This part is the rear pivot of a lift arm on a concrete screed. The arm swings through 21° and often works in slurry.

- It turns on a fixed 19.05 mm shaft between two ears, 442 mm apart inside.
- A flanged bronze bush is pressed into each end: 23.81 mm outside, plus 0.04 mm for the press fit, 22.2 mm long under a flange 3.2 mm thick and 33.3 mm across. The bushes must be replaceable.
- The arm's two steel side plates are welded round it. Their outer faces are 110 mm from the middle, and their holes are 35.2 mm.
- The lift cylinder loads the pivot with up to 10.6 kN, shared by both bushes.
- Grease must reach both bushes from one nipple, which stays accessible with the arm in place.

We build 150 machines a year, with one of these in each.

Between side plate and bush the tube is a short cantilever: 5.3 kN at 96 mm, or 510 N m. A 34.925 mm tube with a 6.35 mm wall has a section modulus of 3,500 mm³, so it sees 146 MPa beside the weld. I choose S355, which leaves a factor of about 2.4 to yield.

It is sawn from heavy drawn tube to 434.65 mm. With both bush flanges, that leaves 0.5 mm of end play at each ear.

The 22.2 mm bore is smaller than the bushes, so each end gets a reamed seat, 23.81 mm wide and 25 mm deep, with a chamfered mouth to start the bush. The seats are reamed in line after welding, which would otherwise pull them askew.

The space round the shaft holds grease for both bushes and pushes slurry outward. The nipple's hole is on the underside, 160 mm from the middle: outside the arm's side plate, but short of the bush seat.

The model, in FreeCAD:

```python
"""Arm tube. Its middle is the origin, z runs along it, and -y is its underside."""

import math
import FreeCAD as App
import Part
from FreeCAD import Vector

SIDES = (-1, 1)
X = Vector(1, 0, 0)
Z = Vector(0, 0, 1)


def tan(degrees):
    return math.tan(math.radians(degrees))


PIVOT_TUBE = 34.925
HEAVY_WALL = 6.35
BUSH_SEAT = 23.8125
BUSH_LENGTH = 22.225
BUSH_LIP = 3.175
END_PLAY = 0.5
SEAT_DEPTH = BUSH_LENGTH + 3
NIPPLES = {"roll": (150, -55), "kickstand": (-60, 150), "arm": (-90, 160), "nose": (-90, 0), "link": (90, 0)}  # round its tube and along it
EAR_X = 221


def reamed_hole(shape, mouth, way, d, depth):
    """Cut a reamed hole with its drill point, going along way from mouth."""
    drill = (d - 0.5) / 2
    shape = shape.cut(Part.makeCylinder(d / 2, depth, mouth, way))
    return shape.cut(Part.makeCone(drill, 0, drill / tan(59), mouth + way * depth, way))


def round_tube(d, wall, length):
    base = Vector(0, 0, -length / 2)
    outside = Part.makeCylinder(d / 2, length, base)
    return outside.cut(Part.makeCylinder(d / 2 - wall, length, base))


which = "arm"
length = 2 * (EAR_X - BUSH_LIP - END_PLAY)
d = PIVOT_TUBE
wall = HEAVY_WALL

tube = round_tube(d, wall, length)
for s in SIDES:
    mouth = Vector(0, 0, s * length / 2)
    way = Vector(0, 0, -s)
    tube = reamed_hole(tube, mouth, way, BUSH_SEAT, SEAT_DEPTH)
    tube = tube.cut(Part.makeCone(BUSH_SEAT / 2 + 0.5, BUSH_SEAT / 2 - 0.5, 1, mouth, way))

angle, along = NIPPLES[which]
out = App.Rotation(Z, angle).multVec(X)
tube = tube.cut(Part.makeCylinder(6 / 2, d / 2, Vector(0, 0, along), out))

result = tube
Part.show(result)
```
